A robot wrist's housing is split in two. This half closes the gear side. Origin on the bend axis (y) at mid-width, x toward the hand, mm. Fifty a year.

- Other half: barrel of radius 13 round y, then a neck 21.5 across along x. The joint face is y = 2.7 as far as x = 24.2, then y = 0 as far as x = 42.4. A ring on it, radius 11.8 and 1.2 high, centres this half. It takes 2.2 screws at x = 32, z = ±8.2.
- Ball bearing 17 x 23 x 4, outer face at y = 14. It carries about 12 N.
- Gear on the bend axis: 20.6 across, y = 3.2 to 6.2, on an 8 mm hexagon hub that leaves through the bearing.
- Pinion at x = 13: 5 mm journal in a bush 8 across, y = 6.5 to 9. Tooth force up to 50 N.
- Motor, 12 wide, along x, its top at y = 2.7. Its gearbox ends at x = 24; the can beyond it stands 2.7 above the joint face.

A barrel, half a neck and nested pockets make a shape that is printed easily and machined from solid only with much waste. At fifty a year I print it in PA12 and mill the fits afterwards.

The bearing is pressed into a 22.96 mm seat, 4 mm deep, with 1.5 mm of wall round it. The pinion's bush has a 7.94 mm seat. The bush's seat and the recess for the centring ring are both milled from the joint side, so the gear centres do not depend on the print. The bearing's seat is milled from the outside.

The gear turns in a chamber of 10.6 mm radius, up to y = 6.5. A web 3.2 mm thick separates it from the bearing's seat, with a 10.2 mm hole for the hexagon hub.

Past x = 24.35 the joint steps down to y = 0, and this half covers the upper part of the motor's can. The 0.2 mm gaps at the steps let the flat faces close first. Two screws sit in deep 4.6 mm pockets, with 2.8 mm of nylon under their heads.

CAD program (build123d, mm):

```python
"""Knuckle drive half."""

import functools
import math
from build123d import *

TIGHT = 0.02  # a hole for a ground pin is so much under it
END_PLAY = 0.2
PUSH = 0.2  # on the diameter of a printed seat, slipped or bonded
ROOM = 0.15  # round a motor in its printed cradle
LEAD_IN, FINE_LEAD_IN = 0.4, 0.3
CLEAR = {2: 2.4, 2.2: 2.5, 2.9: 3.2, 3: 3.4, 4: 4.5, 5: 5.2}
PILOT = {2.2: 1.7, 2.9: 2.3}
HEAD_ROOM = 4.6  # counterbore for a 2.2 screw
FINE_MODULE = 0.5
FINE_SHIFT = 0.4
GEAR_ROOM = 0.3
PINION_TEETH = 12
LAY_TEETH = 14
WRIST_TEETH = 40
PINION_T = 3.4
PINION_JOURNAL = 5
JOURNAL_L = 2.6
WORM_NOSE = 5
WORM_BOX = 11
WORM_END = 27
WORM_W = 12
WORM_T = 10
MOTOR_SOCKET = (1.8, 3, 3.8)  # two poles at 0.8 mm, on the motor's terminal board
N20_BOX = 9
N20_BOSS = 0.8
N20_CORNER = 1.5
SENSOR_R = 5.5
SENSOR_TAIL = 6.5
SENSOR_T = 2.2
SENSOR_CORNER = 2
AXLE_D = 3
ARM_BUSH_L = 2.5
BUSH_WALL = 1.5
BUSH_TIGHT = 0.06
SNAP_WIRE = 2  # round wire snap rings
ROLL_BEARING = (20, 27, 4)
WRIST_BEARING = (17, 23, 4)
SEAT_PLAY, SEAT_TIGHT = 0.02, 0.04  # of a ring or a hub that slides on its milled seat, and of a ring that is pressed into it
LOOM_WAY = 2.6
LEAD_WAY = 1.2
LEAD_BEND = 2.8
JOINT_GAP = 0.5
HUB_ROOM = 10.2
SKIN = 0.9
KNUCKLE_R, KNUCKLE_W, NECK_D, NECK_SEAM = 13, 28, 21.5, 24
WRIST_MOTOR_Y, TWIST_MOTOR_X, NECK_JOINT = 2.7, 67.2, 42.4  # beyond the joint the neck is whole
NECK_END = TWIST_MOTOR_X + N20_BOSS + SENSOR_T
NECK_SCREWS, KNUCKLE_PILOT = (32, 2.8, 8.2), 1.2  # x, y of the head, z; a ring on one half centres the other
NECK_BEARINGS, NECK_LEAD_Y, NECK_LEAD_R = (43.5, 62.5), -8.6, 8
TWIST_TOOTH_R, TWIST_TOOTH_L, TOOTH_ANGLE = (8, 9.5), 2.5, 20  # end stop of the twist
ON_BASE = (Align.CENTER, Align.CENTER, Align.MIN)
HANGING = (Align.CENTER, Align.CENTER, Align.MAX)
FLIP = Rot(180, 0, 0)


def centres(wheel_teeth, pinion_teeth=PINION_TEETH):
    return FINE_MODULE * (wheel_teeth + pinion_teeth) / 2


def tooth_shift(teeth):
    return FINE_SHIFT if teeth <= LAY_TEETH else -FINE_SHIFT


def tip_radius(teeth):
    return FINE_MODULE * (teeth / 2 + 1 + tooth_shift(teeth))


def across(y):
    """The plane at y whose sketch axes are x and z; it extrudes toward -y."""
    return Plane.XZ.offset(-y)


def turned(profile, axis=Axis.Z):
    """A body of revolution through points (radius, height)."""
    with BuildPart() as body:
        with BuildSketch(Plane.XZ):
            Polygon(*(profile if axis == Axis.Z else [(x, r) for r, x in profile]), align=None)
        revolve(axis=axis)
    return body.part


def drilled(*steps, point=True):
    """The room of a blind hole down from z = 0: steps of (diameter, depth), ending in a 118 degree point."""
    profile, top = [(0, 0)], 0
    for diameter, depth in steps:
        profile += [(diameter / 2, -top), (diameter / 2, -depth)]
        top = depth
    return turned(profile + [(0, -top - point * steps[-1][0] / 2 / math.tan(math.radians(59)))])


def seat(*steps):
    """The room of a flat-bottomed seat with a lead-in, down from z = 0."""
    with BuildPart() as room:
        add(drilled(*steps, point=False))
        Cone(steps[0][0] / 2, steps[0][0] / 2 + LEAD_IN, LEAD_IN, align=HANGING)
    return room.part


def sector(radii, middle, span):
    """A piece of a ring, span degrees wide about the direction middle."""
    with BuildSketch() as outline:
        with BuildLine():
            inner, outer = (CenterArc((0, 0), radius, middle - span / 2, span) for radius in radii)
            for end in (0, 1):
                Line(inner @ end, outer @ end)
        make_face()
    return outline.sketch


def sensor_outline(play=0):
    """An angle sensor about its shaft; the tail with the socket lies along +x."""
    with BuildSketch() as outline:
        Circle(SENSOR_R + play)
        Rectangle(SENSOR_TAIL + play, 2 * (SENSOR_R + play), align=(Align.MIN, Align.CENTER))
        fillet(vertices().group_by(Axis.X)[-1], SENSOR_CORNER + play)
    return outline.sketch


def can_outline(play=0):
    """The section of a flat-sided motor can."""
    with BuildSketch() as outline:
        Circle(WORM_W / 2 + play)
        Rectangle(WORM_W + 1, WORM_T + 2 * play, mode=Mode.INTERSECT)
    return outline.sketch


def gearbox_outline(play=0):
    """The section of the twist motor's gearbox."""
    with BuildSketch() as outline:
        RectangleRounded(WORM_W + 2 * play, WORM_T + 2 * play, N20_CORNER + play)
    return outline.sketch


def worm_motor_room(joint=ROOM):
    """The pocket of a worm gear motor: a cradle round the can, with straight walls up to a joint face at z = joint."""
    width, height = WORM_W + 2 * ROOM, WORM_T + 2 * ROOM
    with BuildPart() as room:
        with Locations((-WORM_NOSE - ROOM, 0, -WORM_T / 2)):
            Box(WORM_NOSE + WORM_BOX + 2 * ROOM, width, height, align=(Align.MIN, Align.CENTER, Align.CENTER))
            Box(WORM_NOSE + WORM_END + MOTOR_SOCKET[0] + 2 * ROOM, MOTOR_SOCKET[1] + 2 * ROOM, height, align=(Align.MIN, Align.CENTER, Align.CENTER))
        with BuildSketch(Plane.YZ.offset(WORM_BOX)):
            with Locations((0, -WORM_T / 2)):
                add(can_outline(ROOM))
                Rectangle(width, WORM_T / 2 + joint, align=(Align.CENTER, Align.MIN))
        extrude(amount=WORM_END + ROOM - WORM_BOX)
    return room.part


AXLE_SEAT, PINION_SEAT = ((bore + 2 * BUSH_WALL - BUSH_TIGHT, ARM_BUSH_L) for bore in (AXLE_D, PINION_JOURNAL))  # diameter and depth
PINION_ROOM_R = PINION_SEAT[0] / 2 + JOINT_GAP


def sensor_room(depth):
    """Down from z = 0: the milled pocket that an angle sensor is pressed into, and under it the seat of its shaft's bush."""
    with BuildPart() as room:
        extrude(sensor_outline(-TIGHT / 2), -depth)
        with BuildSketch(Plane.XY.offset(-FINE_LEAD_IN)):
            add(sensor_outline(-TIGHT / 2))
        with BuildSketch():
            add(sensor_outline(FINE_LEAD_IN))
        loft()
        with Locations((0, 0, -depth)):
            add(seat(AXLE_SEAT))
    return room.part


MESH_DEPTH = GEAR_ROOM + PINION_T + JOURNAL_L - ARM_BUSH_L  # from a motor's face to its pinion's bush


def snap_groove(diameter):
    """The groove of a round wire snap ring, about z = 0."""
    with BuildPart() as groove:
        Torus(diameter / 2, (SNAP_WIRE + PUSH / 2) / 2)
    return groove.part


WRIST_MOTOR = Location(Plane((centres(WRIST_TEETH), WRIST_MOTOR_Y, 0), x_dir=(1, 0, 0), z_dir=(0, 1, 0)))
BEND_PINION_SEAT = WRIST_MOTOR * Pos(0, 0, MESH_DEPTH) * FLIP
BEND_SENSOR = Location(Plane((0, WRIST_MOTOR_Y, 0), x_dir=(-1, 0, 0), z_dir=(0, -1, 0)))
TWIST_MOTOR = Location(Plane((TWIST_MOTOR_X, 0, 0), x_dir=(0, -1, 0), z_dir=(1, 0, 0)))
NECK_RINGS = (NECK_BEARINGS[0] + ROLL_BEARING[2] + SNAP_WIRE / 2, NECK_BEARINGS[1] - SNAP_WIRE / 2)  # the first takes a pull on the hand, the second a push
KNUCKLE_SCREWS = [(*NECK_SCREWS[:2], side * NECK_SCREWS[2]) for side in (-1, 1)]
PILOT_R = tip_radius(WRIST_TEETH) + GEAR_ROOM + KNUCKLE_PILOT


@functools.cache
def knuckle_body():
    """The whole knuckle with its neck; bend axis at the origin. A second motor, which twists the hand, goes in from the neck's end."""
    bore = ROLL_BEARING[0]
    _, outside, width = WRIST_BEARING
    lead_floor, plugs = WRIST_MOTOR_Y - SENSOR_T - ARM_BUSH_L - SKIN, centres(WRIST_TEETH) + WORM_END
    with BuildPart() as knuckle:
        Cylinder(KNUCKLE_R, KNUCKLE_W, rotation=(90, 0, 0))
        neck, journal = NECK_D / 2, (bore - SEAT_PLAY) / 2
        add(turned([(0, 0), (neck, 0), (neck, NECK_SEAM - 0.4), (neck - 0.4, NECK_SEAM), (neck, NECK_SEAM + 0.4), (neck, NECK_BEARINGS[0]), (journal, NECK_BEARINGS[0]),
                    (journal, NECK_END - LEAD_IN), (journal - LEAD_IN, NECK_END), (0, NECK_END)], Axis.X))
        fillet(edges().filter_by(GeomType.BSPLINE), 2.5)
        extrude(Plane.YZ.offset(NECK_END) * sector(TWIST_TOOTH_R, 90, TOOTH_ANGLE), TWIST_TOOTH_L, dir=(1, 0, 0))
        with Locations(*[Plane.YZ.offset(x) for x in NECK_RINGS]):
            add(snap_groove(bore), mode=Mode.SUBTRACT)
        for side, way in ((1, (HUB_ROOM, KNUCKLE_W / 2 - WRIST_MOTOR_Y)), (-1, (outside - 7.5, KNUCKLE_W / 2 + lead_floor))):
            with Locations(Plane((0, side * KNUCKLE_W / 2, 0), z_dir=(0, side, 0))):
                add(seat((outside - SEAT_TIGHT, width), (outside - 3.2, width + GEAR_ROOM), way), mode=Mode.SUBTRACT)
        with Locations(BEND_SENSOR):
            Cylinder(tip_radius(WRIST_TEETH) + GEAR_ROOM, MESH_DEPTH, align=HANGING, mode=Mode.SUBTRACT)
        with Locations(BEND_SENSOR * FLIP):
            add(sensor_room(SENSOR_T), mode=Mode.SUBTRACT)
        with Locations((-SENSOR_TAIL, WRIST_MOTOR_Y, 0)):  # slot of the sensor's lead
            Box(LEAD_BEND + LEAD_WAY / 2, WRIST_MOTOR_Y - NECK_LEAD_Y, 2 * LEAD_WAY, align=(Align.MAX, Align.MAX, Align.CENTER), mode=Mode.SUBTRACT)
        with Locations(WRIST_MOTOR):
            add(worm_motor_room(-WRIST_MOTOR_Y), mode=Mode.SUBTRACT)
            Cylinder(PINION_ROOM_R, MESH_DEPTH, align=ON_BASE, mode=Mode.SUBTRACT)
        with Locations(BEND_PINION_SEAT):
            add(seat(PINION_SEAT), mode=Mode.SUBTRACT)
        extrude(TWIST_MOTOR * Pos(0, 0, -N20_BOX) * gearbox_outline(SEAT_PLAY / 2), NECK_END - TWIST_MOTOR_X + N20_BOX, mode=Mode.SUBTRACT)
        extrude(TWIST_MOTOR * Pos(0, 0, N20_BOSS) * sensor_outline(-TIGHT / 2), SENSOR_T, mode=Mode.SUBTRACT)
        with BuildSketch(Plane.YZ.offset(NECK_JOINT)):  # the twist motor's can
            add(can_outline(ROOM))
        extrude(amount=TWIST_MOTOR_X - N20_BOX - NECK_JOINT, mode=Mode.SUBTRACT)
        with BuildSketch():  # channel of the loom, beside the motors
            deep = NECK_LEAD_Y - LOOM_WAY / 2 + END_PLAY
            Polygon((0, -WORM_T / 2), (0, deep), (NECK_JOINT - 1, deep), (NECK_RINGS[0] - 2, -NECK_LEAD_R), (NECK_RINGS[1] + 2, -NECK_LEAD_R), (NECK_END, NECK_LEAD_Y), (NECK_END, -WORM_T / 2), align=None)
        extrude(amount=LOOM_WAY / 2, both=True, mode=Mode.SUBTRACT)
        with BuildSketch(Plane.YZ.offset(plugs)):  # room for the motors' plugs
            Circle(NECK_D / 2 - 1.2)
            Rectangle(NECK_D, WORM_W + 2 * ROOM, mode=Mode.INTERSECT)
        extrude(amount=NECK_JOINT - plugs, mode=Mode.SUBTRACT)
        for x, y, z in KNUCKLE_SCREWS:
            with Locations(Plane((x, KNUCKLE_W / 2, z), z_dir=(0, 1, 0))):
                add(drilled((HEAD_ROOM, KNUCKLE_W / 2 - y), (CLEAR[2.2], KNUCKLE_W / 2), (PILOT[2.2], KNUCKLE_W / 2 - y + 7), point=False), mode=Mode.SUBTRACT)
    return knuckle.part


play = END_PLAY
mode = Mode.INTERSECT

step = centres(WRIST_TEETH) + WORM_BOX + ROOM + play
with BuildPart() as drive_side:
    with BuildSketch():
        Polygon((-KNUCKLE_W, WRIST_MOTOR_Y), (step, WRIST_MOTOR_Y), (step, 0), (NECK_JOINT - play, 0), (NECK_JOINT - play, KNUCKLE_W), (-KNUCKLE_W, KNUCKLE_W), align=None)
    extrude(amount=KNUCKLE_W, both=True)
    with BuildSketch(across(WRIST_MOTOR_Y)):
        Circle(PILOT_R + (SEAT_PLAY / 2 if play else 0))
        if not play:
            with Locations((WORM_NOSE, 0)):
                Rectangle(KNUCKLE_R, WORM_W + 2 * ROOM, align=(Align.MIN, Align.CENTER), mode=Mode.SUBTRACT)
    extrude(amount=-KNUCKLE_PILOT - play, mode=Mode.SUBTRACT)
with BuildPart() as shell:
    add(knuckle_body())
    add(drive_side.part, mode=mode)

result = shell.part
```
